At each corner of an outdoor sweeping robot a roller must meet low walls before the bumper does, so that the machine rolls along them and does not scrape its paint. Please design that roller; we need 800 a year.

It turns on a fixed upright stainless pin, 11.94 mm in diameter, in a slot of a cast corner block. The slot is 25.8 mm high and its inner walls lie 47 mm from the pin's axis. The casting's ears reach about 41 mm outward from that axis, and the bumper faces lie 26 mm outward. The drive can press the machine against a wall with up to 1,100 N, all of it on one roller. Expect rain, grit and frost, and no lubrication.

Without grease, and with grit about, I want a material that runs dry on stainless steel and does not rust. I turn the roller from acetal rod as a plain solid ring, with no separate bush.

At 90 mm diameter it stands 19 mm proud of the bumper faces and 4 mm proud of the casting's ears, so the wall meets plastic first. It still clears the slot's inner walls by 2 mm.

The height is 24 mm, which leaves 0.9 mm above and below for grit and growth. The 12.3 mm bore runs loosely on the 11.94 mm pin. With 1,100 N on one roller the bore sees about 1,100 / (12 × 24) = 3.8 MPa, which is light for acetal at these slow, short contacts.

Both rims have a 5 mm radius, so a tilted roller does not cut into a rendered wall.

CAD program (build123d, mm):

```python
"""Guide roller."""

import math
from build123d import *

GUIDE_D = 90
GUIDE_Z = (340, 364)
SMALL_GUIDE_D = 70
SMALL_GUIDE_Z = (396, 418)
GUIDE_PIN = (12, 116)
ADD = Mode.ADD


def outline(corners, plane=Plane.XY):
    """A face from corners (u, v), or (u, v, radius) where a corner is rounded."""
    points, marks = [Vector(*c[:2]) for c in corners], []
    for k, p in enumerate(points):
        radius = corners[k][2] if len(corners[k]) > 2 else 0
        back, on = (points[k - 1] - p).normalized(), (points[(k + 1) % len(points)] - p).normalized()
        if radius:
            half = math.radians(back.get_angle(on)) / 2
            reach = radius / math.tan(half)
            marks.append((p + back * reach, p + (back + on).normalized() * radius * (1 / math.sin(half) - 1), p + on * reach))
        else:
            marks.append((p,))
    edges = []
    for here, after in zip(marks, marks[1:] + marks[:1]):
        if len(here) == 3:
            edges.append(Edge.make_three_point_arc(*here))
        if (after[0] - here[-1]).length > 1e-6:
            edges.append(Edge.make_line(here[-1], after[0]))
    return plane * Face(Wire(edges))


def turned(profile, mode=ADD):
    """A body of revolution about Z from corners (diameter, z) or (diameter, z, radius)."""
    revolve(outline([(c[0] / 2, *c[1:]) for c in profile], Plane.XZ), Axis.Z, mode=mode)


GUIDE_ROLLER, SMALL_GUIDE_ROLLER = ([(GUIDE_PIN[0] + 0.3, 0), (d, 0, 5), (d, high - low, 5), (GUIDE_PIN[0] + 0.3, high - low)] for d, (low, high) in ((GUIDE_D, GUIDE_Z), (SMALL_GUIDE_D, SMALL_GUIDE_Z)))

with BuildPart() as roller:
    turned(GUIDE_ROLLER)

result = roller.part
```
